- Stiffener inside a plastic arm that presses lift buttons. It also has to protect a 2 mm signal lead on its way from the fingertip to the shoulder.
- The arm is an L, 22 to 24 wide and 11.5 thick. Datum: where the centrelines of its limbs cross.
- Upright limb: shoulder axis 357 mm above the datum, inside a hub of 15 mm radius that must stay clear.
- Cross limb: a finger switch, 8 mm across, stands 216 mm to the side; the lead needs room to turn down into it.
- The corner is rounded 26 mm inside and 48 outside.
- The tube lies in a groove open to the arm's back. Folded away, the arm has 1.5 mm free behind it.
- The arm follows a curved skin: the upright leans forward about 45 mm towards the shoulder, the cross limb bows forward about 55 mm towards the finger.
- Someone may catch the tip with 60 N sideways. From about 250 mm above the tip, a gusset strengthens the arm.
- 25 a year.

A tube does both jobs at once: it carries bending and its bore carries the lead. In an arm 11.5 mm thick there is room for 8 mm outside diameter. A 2 mm wall leaves a 4 mm bore, twice the lead.

The worst plain section lies where the gusset fades out: 60 N × 250 mm = 15 Nm. If the tube took all of it, its 47 mm³ would see about 320 MPa. Annealed 304 would yield, so the tube has to be hard drawn. Plastic alone would also flex too much to aim a finger.

The corner is bent to 36 mm radius, about midway between the arm's inner and outer curves. Four slight bends let the straights follow the lean and the bow. The straights are aimed at points 5.5 to 7.5 mm under the skin, but just past the corner the cross limb's straight runs up to 8.4 mm deep. With the tube's radius that makes 8.4 + 4 = 12.4 mm, so there it stands 0.9 mm out of the arm's back, within the 1.5 mm that is free behind it. The upper end stops 338 mm above the datum, short of the hub. The other stops 199 mm across, which leaves 17 mm for the lead to turn down to the switch.

The part in CadQuery (millimetres):

```python
"""Arm core.

The origin is on the floor under the robot's middle, with z up, the front towards -y and the finger towards -x from the upright. The brief's datum lies at x 225, z 746.
"""

import math
import cadquery as cq

UP = (0, 0, 1)
BASE_ROWS = [
    (70, 285, 259, 2400, 2400, 198, 173, 103),
    (110, 283, 255, 1900, 1900, 200, 168, 101),
    (150, 281, 251, 1400, 1500, 203, 160, 96),
    (190, 279, 248, 1060, 1250, 206, 151, 87),
    (230, 276, 245, 840, 1080, 208, 145, 73),
    (270, 273, 242, 680, 990, 208, 142, 53),
    (310, 271, 240, 580, 940, 208, 142, 29),
    (350, 269, 238, 520, 920, 208, 142, 10),
    (390, 268, 236, 485, 900, 208, 142, 0),
    (430, 267, 235, 465, 890, 208, 142, 0),
    (470, 266, 234, 455, 885, 208, 142, 0),
    (510, 265, 234, 450, 880, 208, 142, 0),
    (550, 265, 234, 450, 880, 208, 142, 0),
]
TOWER_ROWS = [
    (450, 266, 234, 460, 885, 885),
    (550, 265, 234, 450, 880, 880),
    (650, 263, 233, 460, 890, 830),
    (750, 262, 235, 480, 950, 805),
    (850, 262, 241, 515, 1150, 780),
    (950, 262, 248, 570, 1400, 755),
    (1050, 262, 255, 660, 1650, 730),
    (1150, 262, 263, 830, 1900, 710),
    (1250, 262, 271, 1080, 2200, 690),
]
REAR_DEPTH, REAR_R = 234, 450
CORNER_FULLNESS, LOBE_BLEND = 30, 8
MAIN_SEAM = 477
ARM_X = (214, 236)
ARM_Z = (734, 758)
CORE_D = 8
CORE_WALL = 2
CORE_BEND = 36
CORE_TOP = 1084
CORE_X, CORE_Z = sum(ARM_X) / 2, sum(ARM_Z) / 2
CORE_STATIONS = [(CORE_X, CORE_TOP, 7), (CORE_X, 940, 7.5), (CORE_X, 830, 7.5), (CORE_X, CORE_Z, 5.5), (150, CORE_Z, 6.5), (88, CORE_Z, 6.5), (26, CORE_Z, 6.5)]  # x, z, depth under the skin


def polar(r, angle, about=(0, 0)):
    return about[0] + r * math.cos(math.radians(angle)), about[1] + r * math.sin(math.radians(angle))


def reach(c, s, x, y, r):
    """How far the ray (c, s) from the robot's axis runs to the far side of a circle."""
    along = c * x + s * y
    square = r * r - x * x - y * y + along * along
    return along + math.sqrt(square) if square > 0 else 0


def girth(angle, width, depth, end_r, side_r, *lobe):
    """Radius of a section: bowed ends and sides that meet in full corners, blended into a lobe."""
    c, s = abs(math.cos(math.radians(angle))), abs(math.sin(math.radians(angle)))
    r = (reach(c, s, 0, depth - end_r, end_r) ** -CORNER_FULLNESS + reach(c, s, width - side_r, 0, side_r) ** -CORNER_FULLNESS) ** (-1 / CORNER_FULLNESS)
    return r + LOBE_BLEND * math.log1p(math.exp((reach(c, s, *lobe) - r) / LOBE_BLEND)) if lobe else r


def on_skin(angle, z, inset=0.0, rows=TOWER_ROWS):
    """The point of the skin in that direction, moved inward square to the section."""
    k = min(int((z - rows[0][0]) // (rows[1][0] - rows[0][0])), len(rows) - 2)
    share = (z - rows[k][0]) / (rows[1][0] - rows[0][0])
    row = [a + (b - a) * share for a, b in zip(rows[k], rows[k + 1])][1:]
    if rows is TOWER_ROWS:
        row = (row[0], REAR_DEPTH, REAR_R, row[4]) if math.sin(math.radians(angle)) > 0 else row[:4]
    before, here, after = (cq.Vector(*polar(girth(angle + step, *row), angle + step), z) for step in (-1, 0, 1))
    return here + cq.Vector(UP).cross(after - before).normalized() * inset


def on_front(x, z, inset=0.0):
    """The point of the front at that x and z."""
    left, right = -150, -30
    while True:
        point = on_skin((left + right) / 2, z, inset, BASE_ROWS if z < MAIN_SEAM else TOWER_ROWS)
        if right - left < 1e-6:
            return cq.Vector(x, point.y, z)
        left, right = ((left + right) / 2, right) if point.x < x else (left, (left + right) / 2)


CORE_PATH = [on_front(*station) for station in CORE_STATIONS]


def rounded_path(points, radius):
    """Points and directions where a run along the corners, each of them rounded, begins and ends its straights."""
    ways = [(b - a).normalized() for a, b in zip(points, points[1:])]
    stations = [(points[0], ways[0])]
    for corner, a, b in zip(points[1:], ways, ways[1:]):
        back = radius * math.tan(a.getAngle(b) / 2)
        stations += [(corner - a * back, a), (corner + b * back, b)]
    return stations + [(points[-1], ways[-1])]


stations = rounded_path(CORE_PATH, CORE_BEND)
edges = []
for k, ((start, way), (end, _)) in enumerate(zip(stations, stations[1:])):
    if k % 2:
        edges.append(cq.Edge.makeTangentArc(start, way, end))
    else:
        edges.append(cq.Edge.makeLine(start, end))
path = cq.Wire.assembleEdges(edges)

result = (
    cq.Workplane(cq.Plane(origin=stations[0][0], normal=stations[0][1]))
    .circle(CORE_D / 2)
    .circle(CORE_D / 2 - CORE_WALL)
    .sweep(path, transition="transformed")
)
```
